Please design the cover of a small robot's head. It shades the depth camera and shields the neck servo from knocks. Zero is the head's nodding axis, which is x; y points back and z up.

A flat deck lies below you at z = 29.5, with four M3 threads at x = ±8, y = ±15. The camera is 90 wide and reaches forward to y = -51, with its lenses at z = 12.5; keep 30° above them clear. The servo stays within 22 of the axis and 25 of the middle. The head nods 45° up and down, and the chest's top is 62 below the axis. Each side of the cover also carries an M3 button screw, with its nut inside, at y = -25, z = -3. There is a person's hand now and then, but no other load. It turns with the head, so keep it light. Indoor use, 100 a year.

A roof with two cheeks covers camera and servo and needs no seam, so one sheet bent down on both sides does it: 2 mm of 5052-H32, which bends without cracking. It is cut flat by laser and takes two bends with a 12 mm inside radius.

It is 124 wide, which leaves 15 mm beside each end of the camera, and 124 long. The front edge stands 17 mm ahead of the camera and 17 above its lenses. The line of sight past it rises at 45°, more than the 30° asked.

Nodding shapes the cheeks. Their front lower corner lies 60 ahead and 13 below the axis, 61.4 from it before rounding, so it passes the chest at any angle. From there the lower edge climbs toward the back. Its corners have a 6 mm radius for hands.

Four plain holes fix the roof to the deck. Each cheek also has one M3 hole.

CAD program (CadQuery, mm):

```python
"""Hood. One sheet, bent down on both sides."""

import cadquery as cq

POCKET_CORNER = 6
CLEARANCE = {2: 2.2, 2.5: 2.9, 3: 3.4, 4: 4.5, 5: 5.5}
HEAD_DECK = (23.5, 29.5)
HOOD_W, HOOD_T, HOOD_R, HOOD_Y = 124, 2, 12, (-68, 56)
HOOD_CHEEK = ((-60, -13), (52, -2))  # its two lower corners
HOOD_SCREWS, HOOD_SIDE_SCREW = (8, 15), (-25, -3)

top, bend = HEAD_DECK[1] + HOOD_T, HEAD_DECK[1] - HOOD_R

cheek = (
    cq.Workplane("YZ")
    .polyline([*HOOD_CHEEK, (HOOD_Y[1], bend), (HOOD_Y[1], top), (HOOD_Y[0], top), (HOOD_Y[0], bend)])
    .close()
    .extrude(HOOD_W, both=True)
    .edges("|X")
    .filter(lambda e: e.Center().z < 0)
    .fillet(POCKET_CORNER)
)
inside = (
    cq.Workplane("XY")
    .box(HOOD_W - 2 * HOOD_T, 2 * HOOD_W, 2 * HEAD_DECK[1])
    .edges("|Y")
    .fillet(HOOD_R)
)
screws = (
    cq.Workplane("XY", origin=(0, 0, top))
    .rarray(2 * HOOD_SCREWS[0], 2 * HOOD_SCREWS[1], 2, 2)
    .circle(CLEARANCE[3] / 2)
    .extrude(-HOOD_T)
)
side_screws = (
    cq.Workplane("YZ")
    .center(*HOOD_SIDE_SCREW)
    .circle(CLEARANCE[3] / 2)
    .extrude(HOOD_W / 2, both=True)
)

hood = (
    cq.Workplane("XY")
    .box(HOOD_W, 2 * HOOD_W, 2 * top)
    .edges("|Y")
    .fillet(HOOD_R + HOOD_T)
    .cut(inside)
    .intersect(cheek)
    .cut(screws)
    .cut(side_screws)
)

result = hood
```
